On the right flank of a mobile robot, a wheel's servo drive needs a mount, and the two body covers need a hold where they meet. One part does both.

Positions: behind the axle / right of the centre line / above the floor, in mm.

- Chassis pads, M5: 166 / 224 / 42 and 242 / 224 / 42
- Cover screws, M5 from above: 78 / 226 and 132 / 226; the covers rest at height 145
- Servo drive 70 × 72 × 28, 230 g, facing outward, with sockets 10 proud of its face: centre 204 behind, height 94; M4 screws 82 apart, one above the other
- Cable saddles on the inner side, M5: 96 behind at height 132, and 248 behind at height 120
- A wheel guard fills the space up to 76 behind, to height 108, and slopes up ahead of that
- The cover's side wall stands about 254 from the centre line
- A hand presses the front cover screw with 50 N

Needed: 300 a year.

The pads lie well behind the cover screws, and the wheel guard stands below the front one. So the bracket is an upright sheet over its pads with an arm that reaches forward above the guard, from height 123.

Two outward bends complete it: a foot on the pads, and a flange at 145 that carries both covers. The upright stands 209 mm from the centre line. The drive on its outer face then ends at 239 and its sockets at 249, 5 clear of the cover's wall.

DC01 sheet, 1.9 mm thick, laser-cut and zinc-plated, is enough. The weakest section is where the flange ends, 142 behind the axle, with the arm 17 mm high. A 50 N press on the front screw gives 35 MPa of bending and 39 of twist there, about 76 combined.

Cover screws, drive and saddles all screw into self-clinching nuts, so each is fitted from one side. The foot has 5.5 mm holes.

Behind the flange, the upright's top edge runs at height 140, only 5 mm above the drive's upper nut, where an M4 clinch nut needs about 7: pressed in there, it would bulge the edge and hold poorly. So the upright rises flat to height 142 from 194 to 214 behind the axle.

The model, in build123d:

```python
"""Right side bracket. Carries a wheel's servo drive, the two cover screws at the seam, and the cables on its inner side."""

from build123d import *

HALF_W = 259
DECK = 120
TAIL = 128
CROWN = 155
COVER_WALL = 2.5  # after forming
WELL_DEPTH = 7.5
FRONT_WELLS = [(-297, 214, DECK), (-116, 235, DECK), (78, 226, CROWN)]
REAR_WELLS = [(132, 226, CROWN), (343, 90, TAIL)]
PAD = 42
SHEET_T = 1.9
BEND_R = 2.5
CLINCH = {4: (5.4, 7.9), 5: (6.4, 8.7)}  # self-clinching nuts: shank and body
CLINCH_EDGE = 7  # from an M4 nut's centre to the sheet's edge
SIDE_BRACKET_Y, SIDE_BRACKET_SCREWS, SIDE_DRIVE_AT = 209, [(166, 224), (242, 224)], (204, 94)
DRIVE_PITCH = (0, 82)
SIDE_SADDLES = [(96, 132), (248, 120)]
CLEARANCE_HOLE = {3: 3.4, 4: 4.5, 5: 5.5, 6: 6.6, 8: 9}
UP, DOWN = (0, 0, 1), (0, 0, -1)


def pair(middle, pitch):
    return [(middle[0] + side * pitch[0] / 2, middle[1] + side * pitch[1] / 2) for side in (-1, 1)]


def turned(profile, places=((0, 0, 0),), along=UP, mode=Mode.ADD):
    """Revolves the profile [(diameter, height), ...] about the way along, at each place."""
    with BuildPart() as body:
        with BuildSketch(Plane.XZ):
            Polygon(*[(d / 2, h) for d, h in profile], align=None)
        revolve(axis=Axis.Z)
    add([Plane(place, z_dir=along) * body.part for place in places], mode=mode)


def rod(d, length, places=((0, 0, 0),), along=UP, mode=Mode.ADD):
    turned([(0, 0), (d, 0), (d, length), (0, length)], places, along, mode)


def drilled(d, depth, places, along=DOWN):
    rod(d, depth, places, along, Mode.SUBTRACT)


def at_height(points, z):
    return [(p[0], p[1], z) for p in points]


def folded(line, thickness=SHEET_T, radius=BEND_R):
    """The section of a bent sheet whose middle follows the points."""
    with BuildSketch() as section:
        with BuildLine():
            FilletPolyline(*line, radius=radius + thickness / 2)
        trace(line_width=thickness)
    return section.sketch


HALF_T = SHEET_T / 2
SIDE_TOP = CROWN - WELL_DEPTH - COVER_WALL
SIDE_WELLS = [(x, y) for x, y, z in FRONT_WELLS + REAR_WELLS if z == CROWN]
SIDE_DRIVE_SCREWS = pair(SIDE_DRIVE_AT, DRIVE_PITCH)
SIDE_BRACKET_LINE = [(SIDE_BRACKET_Y + 24, PAD + HALF_T), (SIDE_BRACKET_Y + HALF_T, PAD + HALF_T), (SIDE_BRACKET_Y + HALF_T, SIDE_TOP - HALF_T), (SIDE_BRACKET_Y + 30, SIDE_TOP - HALF_T)]

front, rear, arm = SIDE_BRACKET_SCREWS[0][0] - 8, SIDE_SADDLES[1][0] + 8, SIDE_TOP - 22
with BuildPart() as bracket:
    extrude(Plane.YZ * folded(SIDE_BRACKET_LINE), rear, dir=(1, 0, 0))
    outline = [(front, PAD - 9), (rear + 9, PAD - 9), (rear + 9, SIDE_TOP - 30), (rear - 16, SIDE_TOP - 5), (SIDE_WELLS[1][0] + 10, SIDE_TOP - 5), (SIDE_WELLS[1][0] + 10, SIDE_TOP + 9),
               (SIDE_WELLS[0][0] - 10, SIDE_TOP + 9), (SIDE_WELLS[0][0] - 10, arm), (front - 14, arm), (front, arm - 14)]
    with BuildSketch(Plane.XZ):
        Polygon(*outline, align=None)
    extrude(amount=-HALF_W, mode=Mode.INTERSECT)
    with Locations((SIDE_DRIVE_AT[0], SIDE_BRACKET_Y + HALF_T, SIDE_DRIVE_SCREWS[1][1])):  # the upright rises round the drive's upper nut
        Box(20, SHEET_T, 2 * CLINCH_EDGE)
    drilled(CLEARANCE_HOLE[5], SHEET_T, at_height(SIDE_BRACKET_SCREWS, PAD), UP)
    drilled(CLINCH[5][0], SHEET_T, at_height(SIDE_WELLS, SIDE_TOP))
    drilled(CLINCH[4][0], SHEET_T, [(x, SIDE_BRACKET_Y, z) for x, z in SIDE_DRIVE_SCREWS], (0, 1, 0))
    drilled(CLINCH[5][0], SHEET_T, [(x, SIDE_BRACKET_Y, z) for x, z in SIDE_SADDLES], (0, 1, 0))

result = bracket.part
```
